We need the side member of a rail carriage, 24 a year. It joins floor and deck and carries a wheel bogie at each end. Measure from mid-length, the studio floor and the member's inner face.

- Floor plate: top at 48 high, M5 screws from below at ±35 and ±104, 12.5 out.
- Deck: rests at 191 high on the inner 10.5 mm, M4 screws at ±35 and ±106, 5 out.
- Bogie pivots: upright M8 studs at ±213, 12.5 out. Their seat faces down at 114 high. 18.4 mm of stud stands above it, and the nut needs 8.
- Inner wheels: Ø88, centred at ±166 and 66 high. When they rock, their tops reach 113.4 and they move 2.3 toward the middle.

Each pivot pushes up with 345 N at worst. Indoor use; hands touch it. Keep it light.

The pivots lie beyond the inner wheels, so the beam needs arms that pass over the tyres. I mill body and arms in one piece from 6061-T6 plate, which avoids a joint at the most loaded place.

The body ends at ±113. Each arm's underside is at 114, 0.6 mm above a fully rocked tyre, and runs into the body with a 48 mm radius round the wheel. The arm is 10 mm thick at the stud, which leaves 8.4 mm of thread for the nut. Where the radius begins to thicken it, the arm is about 12 mm deep and 25 wide: 345 N × 56 mm/610 mm³ = 32 MPa.

Three Ø58 holes at 70 mm centres take out about 0.5 kg. The floor screws at ±35 fall between them. The deck and floor threads are 14 mm deep. From 134 to 135 mm the outer face slopes out by 1 mm, and above that the beam is 26 thick, with a 15 mm chamfer along its outer top edge. Hands touch the edges of the arms, the ends and the Ø58 holes, and milled sharp they could cut, so they have a 0.5 mm chamfer. The edges that lie on the floor plate and under the deck stay square.

The part in build123d (millimetres):

```python
"""Side beam."""

from functools import cache
from build123d import *

GAUGE = 310
RAIL_D = 32
RAIL_X = (GAUGE + RAIL_D) / 2
BOGIE_Y = 213
AXLE_Z = 66
ARM_UNDER = 114
ARM_TOP = 124
FLOOR_Z = 40
FLOOR_T = 8
WALL_TOP = 191
FLOOR_TOP = FLOOR_Z + FLOOR_T
BEAM_T, BEAM_STEP_Z, BEAM_STEP, BEAM_CHAMFER, ARM_TIP_Y = 25, 128, 1, 15, 228
BEAM_IN = RAIL_X - BEAM_T / 2
BEAM_HOLE_D, BEAM_HOLE_PITCH, BEAM_HOLE_Z = 58, 70, 82
EDGE_BREAK = 0.5  # where hands touch
END_Y = 113
DECK_SCREW_X, DECK_CORNER_Y, DECK_SIDE_Y = BEAM_IN + 5, 106, 35
BEAM_SCREW_YS = (-104, -35, 35, 104)
CLEARANCE = {3: 3.4, 4: 4.5, 5: 5.5, 6: 6.6, 8: 8.4, 12: 13.5}


def above(z, points):
    return [Pos(x, y, z) for x, y in points]


def along_y(side, x, y, z):
    """A place on a plate's upper or lower edge."""
    return Pos(x, y, z) * Rot(-90 * side, 0, 0)


UNDER_FACE = (Align.CENTER, Align.CENTER, Align.MAX)


def holes(places, d, depth):
    """Plain or tapped holes; a thread is drawn at its major diameter."""
    with Locations(*places):
        Cylinder(d / 2, depth, align=UNDER_FACE, mode=Mode.SUBTRACT)


def outline(plane, *corners):
    """A closed outline on a plane; a corner is (x, y) or (x, y, radius)."""
    with BuildSketch(plane) as sketch:
        Polygon(*[c[:2] for c in corners])
        for x, y, radius in [c for c in corners if len(c) == 3]:
            fillet(sketch.vertices().sort_by_distance((x, y, 0))[0], radius)
    return sketch.sketch


@cache
def make_side_beam():
    """x along the track, y the height above the floor, z outward. The arms arch over the inner wheels to the kingpins."""
    # The arm's slight bend has a radius of 40, so that the edge's chamfer runs on smoothly
    half = [(END_Y, FLOOR_TOP), (END_Y, ARM_UNDER, ARM_UNDER - AXLE_Z), (ARM_TIP_Y, ARM_UNDER, 2), (ARM_TIP_Y, ARM_TOP, 4), (BOGIE_Y - 15, ARM_TOP, 40), (END_Y, BEAM_STEP_Z, 5.5), (END_Y, WALL_TOP)]
    step, outside = BEAM_STEP_Z + 6, BEAM_T + BEAM_STEP
    with BuildPart() as p:
        extrude(outline(Plane.XY, *half, *[(-c[0], *c[1:]) for c in reversed(half)]), BEAM_T)
        rims = p.edges().group_by(Axis.Z)
        chamfer([e for e in rims[0] + rims[-1] if FLOOR_TOP + 1 < e.center().Y < WALL_TOP - 1], EDGE_BREAK)  # not at the seats of floor and deck
        extrude(outline(Plane.YZ, (step, BEAM_T - 1), (step, BEAM_T), (step + BEAM_STEP, outside), (WALL_TOP, outside), (WALL_TOP, BEAM_T - 1)), END_Y, both=True)  # the thicker upper part
        chamfer(p.edges().filter_by(Axis.X).group_by(Axis.Y)[-1].sort_by(Axis.Z)[-1], BEAM_CHAMFER)
        chamfer([e for e in p.edges() if abs(e.center().X) > 1 and e.center().Y > step + 2 and e.center().Z > BEAM_T / 2], EDGE_BREAK)  # the upper part's ends
        holes(above(BEAM_T, [(k * BEAM_HOLE_PITCH, BEAM_HOLE_Z) for k in (-1, 0, 1)]), BEAM_HOLE_D, BEAM_T)
        chamfer([e for e in p.edges().filter_by(GeomType.CIRCLE) if abs(e.radius - BEAM_HOLE_D / 2) < 0.01], EDGE_BREAK)
        holes([along_y(1, e * BOGIE_Y, ARM_TOP, BEAM_T / 2) for e in (-1, 1)], CLEARANCE[8], ARM_TOP - ARM_UNDER)
        holes([along_y(1, y, WALL_TOP, DECK_SCREW_X - BEAM_IN) for y in (-DECK_CORNER_Y, -DECK_SIDE_Y, DECK_SIDE_Y, DECK_CORNER_Y)], 4, 14)
        holes([along_y(-1, y, FLOOR_TOP, BEAM_T / 2) for y in BEAM_SCREW_YS], 5, 14)
    return p.part


result = make_side_beam()
```
